A thin steel rotor cup has to be fixed to the motor shaft by this small hub, which passes on up to 57 mNm at 6,750 rpm. From the shaft's shoulder, level with the end of a ball bearing, the shaft runs on as a tail 3 mm in diameter and 4.6 mm long, and the cup's 1 mm floor, with a 7 mm hole, must lie with its inner face 3.1 mm from that shoulder. The hub also presses on the bearing's inner ring, 5.6 mm across, with 6 to 12 N of preload and must not touch the outer ring; 20,000 a year are required.

The cup's floor is too thin to hold a press fit, so the hub clamps it between a seat and a riveted head. That asks for soft, ductile steel: C10C, turned from bar.

The first 1.1 mm is 5.6 mm across, matching the inner ring, so the hub's wider part stays clear of the outer ring. Then a 10 mm disc, 2 mm thick, gives the cup a square seat at 3.1 mm.

A 7 mm neck fills the cup's hole and centres it. It is turned with a longer, slimmer tail, which swells into the hole as it is riveted into a head 8.2 mm across and 0.5 mm thick. The head overlaps the floor by 0.6 mm all round.

The bore is 2.98 mm, a 0.02 mm press on the shaft's tail, with a lead-in. The hub is pushed home to the shaft's shoulder, which fixes the bearing preload.

The model, in CadQuery:

```python
"""Rotor hub."""

import cadquery as cq

PRESS = 0.02
TUBE_END = 21.5
SMALL_LAND = 5.6
CUP_T = 1
CUP_H = 11.2
CUP_L = 14.4
BUSH_D, BUSH_T, BUSH_NECK, BUSH_HEAD_D, BUSH_HEAD_T, BUSH_LEAD_IN = 10, 2, 7, 8.2, 0.5, 0.2
BUSH_SEAT = CUP_H + CUP_L - CUP_T - TUBE_END
BUSH_L = BUSH_SEAT + CUP_T + BUSH_HEAD_T
SPINDLE_TAIL_D = 3


def turned(*corners):
    return (
        cq.Workplane("XZ")
        .polyline([(d / 2, z) for d, z in corners])
        .close()
        .revolve(360, (0, 0, 0), (0, 1, 0))
    )


def rotor_hub(*tail):
    """The hub up to the cup's seat, and the corners of its tail from there."""
    bore, c = SPINDLE_TAIL_D - PRESS, BUSH_LEAD_IN
    return turned((bore, c), (bore + 2 * c, 0), (SMALL_LAND, 0), (SMALL_LAND, BUSH_SEAT - BUSH_T), (BUSH_D, BUSH_SEAT - BUSH_T),
                  (BUSH_D, BUSH_SEAT), *tail, (bore, tail[-1][1]))


result = rotor_hub((BUSH_NECK, BUSH_SEAT), (BUSH_NECK, BUSH_SEAT + CUP_T), (BUSH_HEAD_D, BUSH_SEAT + CUP_T), (BUSH_HEAD_D, BUSH_L))
```
